The screen of a portable console floats in a metal lid shell. This part closes the shell from the front, frames the picture and presses on the panel's border. Origin: lid middle; x right, y towards the latch.

- Shell outline: 437 x 304 mm, corners cut by 24 x 10 mm.
- Panel: 398.1 x 232.8 mm at (0, 6), free to shift 1.1 mm each way. Its picture is 381.9 x 214.8 mm and must stay fully visible. A foam frame between panel and this part is squeezed to 1.1 mm.
- M3 threads in the shell: (±187, 134), (0, 134), (±187, -127), (0, -127).
- Rubber caps, 7.8 mm in diameter, hide the screws. Two taller ones at (±187, 134) carry the shut lid.
- Hinge covers, 48 mm long at x ±127, reach 9.8 mm from an axis at y -146.5.
- The shut lid's face is only 2.5 mm above the keyboard deck.
- 500 are needed each year.

The frame has to press evenly on foam between screws up to 261 mm apart, so I make it from solid 6061-T6 plate, 3.42 mm thick, routed and powder coated.

The window is 385 x 218 mm. That leaves about 1.5 mm round the picture, so even a panel shifted by 1.1 mm stays fully visible. The frame still covers 6.5 mm or more of the panel's border when it is centred. A 2.8 mm bevel opens the window towards the viewer and leaves an upright edge of 0.6 mm.

With 2.5 mm above the deck, screw heads must not stand out. Each hole is countersunk below a round seat, 8 mm wide and 0.8 mm deep, that locates the rubber cap. The seats are all alike, so flat caps and taller cushions fit any of them.

Two notches, 50 mm long and 17 mm deep, clear the hinge covers. Their edges pass 11.5 mm from the axis, against the covers' 9.8 mm.

The model, in FreeCAD:

```python
"""Bezel."""

import FreeCAD as App
import Part
from FreeCAD import Vector

WIDTH, DEPTH, CORNER_R = 437, 304, 4
CUT_X, CUT_Y = 24, 10  # the slanted corners
EDGE_BREAK = 0.5
M3_CLEAR = 3.4
M3_SINK = 6.8
WINDOW_R = 3
BEZEL_T = 3.42
SCREEN_Y, WINDOW, BEVEL = 6, (385, 218), 2.8
CAPS = [(x, y) for y in (134, -127) for x in (-187, 187, 0)]  # the first two are cushions
CAP_D = 7.8
CAP_SEAT = 0.8
HINGE_X = 127
NOTCH = (50, 17)
NOTCH_R = 2.5
SIDES = (1, -1)


def octagon():
    """The corners of the shell's outline, anticlockwise from the right edge's latch end."""
    a = (WIDTH / 2, DEPTH / 2 - CUT_Y)
    b = (WIDTH / 2 - CUT_X, DEPTH / 2)
    rear = [a, b, (-b[0], b[1]), (-a[0], a[1])]
    return rear + [(-x, -y) for x, y in rear]


def round_corners(shape, radius):
    """Fillet the upright edges."""
    return shape.makeFillet(radius, [e for e in shape.Edges if e.BoundBox.ZLength > BEZEL_T / 2])


def block(x, y, width, depth, radius):
    """A round-cornered block as thick as the bezel, centred on x, y."""
    box = Part.makeBox(width, depth, BEZEL_T, Vector(x - width / 2, y - depth / 2, 0))
    return round_corners(box, radius)


notches = [block(side * HINGE_X, -DEPTH / 2, NOTCH[0], 2 * NOTCH[1], NOTCH_R) for side in SIDES]

window = block(0, SCREEN_Y, WINDOW[0], WINDOW[1], WINDOW_R)

# the plate, its outer edge broken before the window is cut
corners = [Vector(x, y, 0) for x, y in octagon()]
outline = Part.makePolygon(corners + corners[:1])
bezel = round_corners(Part.Face(outline).extrude(Vector(0, 0, BEZEL_T)), CORNER_R)
bezel = bezel.cut(notches)
top_edges = [e for e in bezel.Edges if e.BoundBox.ZMin > BEZEL_T - 0.1]
bezel = bezel.makeChamfer(EDGE_BREAK, top_edges)

# the window and its bevel
window_rim = App.BoundBox(
    -WINDOW[0] / 2 - 1, SCREEN_Y - WINDOW[1] / 2 - 1, BEZEL_T - 0.1,
    WINDOW[0] / 2 + 1, SCREEN_Y + WINDOW[1] / 2 + 1, BEZEL_T + 0.1,
)
bezel = bezel.cut(window)
bezel = bezel.makeChamfer(BEVEL, [e for e in bezel.Edges if window_rim.isInside(e.CenterOfMass)])

# the cap seats, with countersunk screw holes in their floors
floor = BEZEL_T - CAP_SEAT
sink_depth = (M3_SINK - M3_CLEAR) / 2  # 90 degree countersink
holes = []
for x, y in CAPS:
    holes += [
        Part.makeCylinder((CAP_D + 0.2) / 2, CAP_SEAT, Vector(x, y, floor)),
        Part.makeCone(M3_CLEAR / 2, M3_SINK / 2, sink_depth, Vector(x, y, floor - sink_depth)),
        Part.makeCylinder(M3_CLEAR / 2, floor - sink_depth, Vector(x, y, 0)),
    ]
bezel = bezel.cut(holes).removeSplitter()

result = bezel
Part.show(result)
```
